Technicians unlatch an optical plug in a crowded rack by pulling this part straight back with one hand.

Datum (mm): x from the plug's nose tip, y from the centre plane, z from the plug's lower face.

- It is fixed to two steel tails of the latch: 0.4 thick at y ±8.425, z 1.25 to 6.6, ending at x 79, each with two slots 1 x 3.4 at x 75.2 and 77.4.
- The housing ends at x 72.2. The tails move 2 mm back from it.
- A cable boot stays still between the tails: axis z 3.9, Ø6.8 up to x 78, tapering to Ø4.2 at x 106.5. A 3 mm cable follows.
- Pull: 30 N.
- Room: 21 wide, and 140 from the nose tip.
- The part must flex aside with the cable and grip well in dry fingers.
- 200,000 a year, at 0 to 70 °C.

It must bend with the cable yet pull without much stretch, so it is TPU, moulded directly over the steel tails. The plastic runs through their slots and locks there.

Cheeks 2 mm thick enclose the tails, with about 0.7 of plastic on each face. From them two arms, 2 wide and 2.4 thick, run back along the boot. The window between them is 14.9 wide, so the 6.8 boot stays free. With edges rounded to 0.6, an arm has about 4.5 mm² and carries 15 / 4.5 = 3.3 MPa.

The grip is 20.5 long and 18.9 wide, ends at x 124, and narrows to about 16 at a waist where fingers settle. Its middle is sunk by 0.7, which lets the end of the boot lie over it. A rim and three raised chevrons give hold. Sides have 1° of draft.

The model, in CadQuery:

```python
"""Pull tab. One moulding for both plugs."""

from math import radians, tan
import cadquery as cq

WIDTH, HEIGHT = 18.35, 8.5
HALF = WIDTH / 2
END_DRAFT = 1
GAP = 0.05
MARK_D = 2
MARK_DEPTH = 0.15
RAIL = 1.1
SHEET = 0.4
RUN = 0.15
ARM_Y, ARM_HALF = HALF - GAP - SHEET / 2, HEIGHT / 2 - RAIL - RUN
JOGGLE = 0.5
TAIL_END, TAIL_TOP = 79, 6.6
KEYS_X, KEY_Z, KEY_W, KEY_L = (75.2, 77.4), 3.9, 1, 3.4  # slots that the tab is moulded through
TAB_X, TAB_HALF, TAB_T, TAB_ARM, TAB_R = 73.5, 9.45, 2.4, 2, 0.6
CHEEK_END, CHEEK_TOP, KNEE_X, TAB_END = 79.8, 7.9, 82.5, 124
TAB_SIDE = [(101, TAB_HALF), (107, 7.6), (116, TAB_HALF), (TAB_END, TAB_HALF)]
GRIP_L, WAIST_R, END_R, RIM, PANEL = 20.5, 8, 4.5, 1.3, 0.7
CHEVRON = [(0, 0), (-3, -5.5), (-1.7, -5.5), (1.3, 0), (-1.7, 5.5), (-3, 5.5)]
CHEVRONS, CHEVRON_X, CHEVRON_PITCH = 3, 113, 3.3
TAB_MARKS = [(108, 0), (120.5, -5), (120.5, 5)]


def both_sides(points):
    """A closed outline from the points of its +y half."""
    return [(x, -y) for x, y in points] + points[::-1]


def lean(height, angle=END_DRAFT):
    return height * tan(radians(angle))


def between(start, end):
    """Selects what lies between two x positions."""
    return cq.selectors.BoxSelector((start, -WIDTH, -1), (end, WIDTH, 1))


def make_tails():
    """The ends of the slider's two arms, which the tab is moulded around."""
    low, y = HEIGHT / 2 - ARM_HALF, ARM_Y - JOGGLE
    start = TAB_X - 1
    keys = (
        cq.Workplane("XZ", origin=(0, y, 0))
        .pushPoints([(x, KEY_Z) for x in KEYS_X])
        .slot2D(KEY_L, KEY_W, 90)
        .extrude(SHEET, both=True)
    )
    return (
        cq.Workplane(origin=(start, y, low))
        .box(TAIL_END - start, SHEET, TAIL_TOP - low, centered=(False, True, False))
        .edges("|Y and >X")
        .fillet(SHEET / 2)
        .cut(keys)
        .mirror("XZ", union=True)
    )


grip_x = TAB_END - GRIP_L
corners = both_sides([(TAB_X - 1, TAB_HALF), *TAB_SIDE])
outline = (
    cq.Sketch()
    .polygon(corners + corners[:1])
    .vertices(between(KNEE_X, TAB_END - 1))
    .fillet(WAIST_R)
    .reset()
    .vertices(">X")
    .fillet(END_R)
    .reset()
)
frame = (
    outline.copy()
    .push([(grip_x / 2, 0)])
    .rect(grip_x, 2 * (TAB_HALF - TAB_ARM), mode="s")
    .reset()
    .vertices(between(grip_x - 0.5, grip_x + 0.5))
    .fillet(END_R)
    .reset()
)
side = (
    cq.Workplane("XZ")
    .polyline([(TAB_X, 0), (TAB_END + 1, 0), (TAB_END + 1, TAB_T), (KNEE_X, TAB_T),
               (CHEEK_END, CHEEK_TOP), (TAB_X + lean(CHEEK_TOP), CHEEK_TOP)])
    .close()
    .extrude(WIDTH, both=True)
    .edges(cq.selectors.NearestToPointSelector((KNEE_X, 0, TAB_T)))
    .fillet(3)
    .edges(cq.selectors.NearestToPointSelector((CHEEK_END, 0, CHEEK_TOP)))
    .fillet(1.2)
)
tab = (
    cq.Workplane()
    .placeSketch(frame)
    .extrude(HEIGHT, taper=END_DRAFT)
    .intersect(side)
    .edges()
    .fillet(TAB_R)
)

# A panel sinks in behind the window, and leaves a rim and three chevrons
panel_outline = (
    outline.copy()
    .wires()
    .offset(-RIM, mode="i")
    .reset()
    .push([(CHEVRON_X + k * CHEVRON_PITCH, 0) for k in range(CHEVRONS)])
    .polygon(CHEVRON + CHEVRON[:1], mode="s")
    .reset()
)
panel_side = (
    cq.Workplane("XZ")
    .polyline([(grip_x - 3, TAB_T + PANEL), (grip_x, TAB_T - PANEL),
               (TAB_END, TAB_T - PANEL), (TAB_END, TAB_T + PANEL)])
    .close()
    .extrude(WIDTH, both=True)
)
panel = cq.Workplane().placeSketch(panel_outline).extrude(HEIGHT).intersect(panel_side)

# ejector marks
marks = (
    cq.Workplane(origin=(0, 0, TAB_T - PANEL))
    .pushPoints(TAB_MARKS)
    .circle(MARK_D / 2)
    .extrude(-MARK_DEPTH)
)

result = tab.cut(panel).cut(marks).cut(make_tails())
```
